A dial on top of a tonearm deck stretches a hair-fine spring under it. Your part is the crank below, which joins the two. Datum: the ceiling of the pocket under the deck, on the dial's axis; up is positive.

- The pocket is 4 mm deep, with 10.3 mm of radius free.
- A 6.2 mm hole goes up through 1.5 mm of zinc. A wave washer above the deck pushes the dial up with 8 N.
- The dial's underside is at 2.1 mm. It has a D-shaped socket, 6 mm across with the flat 2 mm from the axis, whose end face is at 4.0 mm. A 2.2 mm tapping screw comes down through the dial.
- The spring's loop, 1.74 mm inside, hooks on 9 mm from the axis and 2.3 mm below the datum, 90° anticlockwise from the socket's flat as seen from above. It pulls with up to 0.2 N, and hangs slack when the dial is off. It must not fall off.

Travel is 55° each way, dry. 3,000 a year.

The crank turns in the painted zinc deck without grease, so it is moulded in acetal, which slides well and takes the tapping screw without an insert.

A 12 mm disc, 1.1 mm thick, bears against the pocket's ceiling and takes the washer's 8 N. From it a 5.9 mm neck passes up through the hole with 0.3 mm of play, and becomes a D with its flat at 1.95 mm. The D ends at 4.0 mm, so the screw clamps the dial on its end and not on the washer, which keeps its gap. The screw cuts into a 1.8 mm hole.

An arm in the disc's plane reaches out to a 1.5 mm pin at 9 mm, which fits inside the spring's loop. The pin goes down to −3.7 mm, 0.3 mm inside the pocket. At its tip a toe reaches 2 mm to one side of the pin's axis, so a slack loop cannot drop off. The arm stays within 10 mm of the axis and clears the pocket through the whole travel.

The part in CadQuery (millimetres):

```python
"""Skate crank."""

import cadquery as cq

DECK_H = 5.5
DECK_HOLLOW = 4
WAVE_GAP = 0.6
CRANK_R = 9
SKATE_NECK = 1.5

neck = DECK_H + WAVE_GAP - DECK_HOLLOW

arm = (
    cq.Workplane("XY")
    .polyline([(-4, 0), (0.8, 0), (0.8, CRANK_R + 0.8), (-1.5, CRANK_R + 0.8)])
    .close()
    .extrude(-1.1)
)

flat = (
    cq.Workplane("XY", origin=(1.95, 0, neck - 0.1))
    .box(2, 6, 3, centered=(False, True, False))
)
shaft = cq.Workplane("XY").circle(5.9 / 2).extrude(neck + 1.9).cut(flat)

p = (
    cq.Workplane("XY")
    .circle(6)
    .extrude(-1.1)
    .union(arm)
    .union(shaft)
    .faces(">Z")
    .workplane(origin=(0, 0, 0))
    .hole(2 * 0.9)
)

pin = (
    cq.Workplane("XY", origin=(0, CRANK_R, -3.7))
    .circle(SKATE_NECK / 2)
    .extrude(3.7 - 1.1)
)
p = p.union(pin)

# a toe keeps the spring's hook on
for length, height in ((0.8, 3.7), (2, 0.9)):
    toe = (
        cq.Workplane("XY", origin=(0, CRANK_R, -3.7))
        .box(length, 1, height, centered=(False, True, False))
    )
    p = p.union(toe)

result = p
```
